Background: a paddle swings about two fixed pins in line. The upper one hangs from a plate and takes the blows when the swing hits its stop.

Datum: underside of the plate; depths go down.

1. The plate is 6 thick. It may be pocketed and drilled to suit the pin; its top must stay flush.
2. The pin enters a spherical bearing with a 10 bore, 9 wide, centred at depth 55.
3. The bearing must be free to float 1.5 up and down, since the other pin carries the weight.
4. The pin enters the bearing blind, from above, during assembly.
5. Worst load: 730 N sideways at the bearing, along y, either way.
6. Spray of fresh water.
7. One pin is needed a year.

The bearing hangs 55 below the plate, so the seat matters more than the journal. With the foot sunk 1 mm into the plate, 730 N makes 730 × 56 = 41 N m there.

A 24 seat with one central screw would put 41 / 0.012 = 3.4 kN on that screw. The foot is therefore 38 across and 14 thick, with three M5 threads: one central and two at y ±13, in line with the blows. The most loaded screw then takes about 0.9 kN. Countersunk heads keep the plate's top flush.

Below the foot the pin is 24 across, for stiffness, down to 50 from its seat. The journal is 9.97, a sliding fit, and 13 long: the bearing, its float and a 1 mm lead-in chamfer. At its root it sees 730 × 7.5 = 5.5 N m, or 56 MPa.

It is turned from 303, which stands the spray.

The part in build123d (millimetres):

```python
"""Upper pivot pin, drawn upside down: z = 0 is the foot's seat, 1 mm above the plate's underside, and z grows toward the tip,
so depth below the underside is z - 1."""

from build123d import *

lead_in = 0.4
end_float = 0.4  # of the bushed idler on its pin
slip = 0.03  # taken off a shaft that slides or runs
pitch = {3: 0.5, 4: 0.7, 5: 0.8, 6: 1.0}
profile = 20
mid_z = 410
deck_top = mid_z + 2 * profile
plate_t = 6
housing_z = 422
spacer_t = 2
clutch_w = 10
pinion_lip = 1
pinion_w = clutch_w + pinion_lip
disc_hub_h = 14
disc_hub_z = housing_z - spacer_t - disc_hub_h
clutch_z = {"Lower pinion": disc_hub_z - 2 * clutch_w - spacer_t, "Upper pinion": disc_hub_z - clutch_w}
gears_z = clutch_z["Lower pinion"]
idler_w = clutch_z["Upper pinion"] + pinion_w - gears_z
arm_z = (44, 378)
block_w = 28
idler_bore = 12
idler_flange_t = 1.5
pivot_d = 10
eye_w = 6
ball_w = 9
ball_z = (arm_z[0] - (block_w - eye_w) / 2, arm_z[1] + (block_w - eye_w) / 2)
pin_collar_d, pin_sunk, pin_thread, pin_tip, pin_lead = 24, 1, 8.5, 2, 1
pin_foot_d, pin_foot_t, pin_foot_screws = 38, 14, [(0, s * 13) for s in (-1, 1)]  # the upper pin bears the stop's blows
clip_d = 9
clip_t = 1.1
hub_float = 1.5  # the lower pin carries the paddle; the upper bearing floats each way
lower_seat, upper_seat = profile + plate_t - pin_sunk, deck_top - plate_t + pin_sunk
pins = {"Lower pivot pin": (ball_z[0] - ball_w / 2 - lower_seat, ball_w + pin_tip, pivot_d),  # collar, journal, diameter
        "Upper pivot pin": (upper_seat - ball_z[1] - ball_w / 2 - hub_float, ball_w + 2 * hub_float + pin_lead, pivot_d),
        "Idler pin": (upper_seat - gears_z - idler_w - idler_flange_t - end_float / 2, idler_w + 2 * idler_flange_t + end_float, idler_bore)}
Z = Vector(0, 0, 1)
UP = (Align.CENTER, Align.CENTER, Align.MIN)
CUT = Mode.SUBTRACT


def at(point, z_dir=Z, x_dir=None):
    return Location(Plane(origin=point, x_dir=x_dir, z_dir=z_dir))


def round_bar(d, z0, z1, mode=Mode.ADD):
    with Locations((0, 0, z0)):
        Cylinder(d / 2, z1 - z0, align=UP, mode=mode)


def bore(d, deep):
    """A hole down from the current locations."""
    round_bar(d, -deep, 0, CUT)


def drill_depth(size, thread):
    return thread + 3 * pitch[size]


def tapped(size, thread):
    """A blind tapped hole down from the current locations."""
    bore(size, thread)
    bore(size - pitch[size], drill_depth(size, thread))


def rims(part, *sizes):
    """The circular edges about Z that have the given (diameter, height)."""
    return [e for e in part.edges().filter_by(GeomType.CIRCLE)
            if any(abs(e.radius - d / 2) + (e.arc_center - Z * z).length < 1e-3 for d, z in sizes)]


pin_groove_w = clip_t + 0.1


def pivot_pin(collar, journal, d, clipped=False, footed=False):
    groove = collar + journal
    tip = groove + (pin_groove_w + pin_tip) * clipped
    with BuildPart() as pin:
        round_bar(pin_collar_d - slip, 0, collar)
        round_bar(d - slip, collar, tip)
        if footed:
            round_bar(pin_foot_d - slip, 0, pin_foot_t)
        chamfer(rims(pin, ((pin_foot_d if footed else pin_collar_d) - slip, 0)), lead_in)
        chamfer(rims(pin, (d - slip, tip)), pin_lead)
        if clipped:
            round_bar(d, groove, groove + pin_groove_w, CUT)
            round_bar(clip_d, groove, groove + pin_groove_w)
        with Locations(*[at((x, y, 0), -Z) for x, y in [(0, 0)] + pin_foot_screws * footed]):
            tapped(5, pin_thread)
    return pin.part


result = pivot_pin(*pins['Upper pivot pin'], footed=True)
```
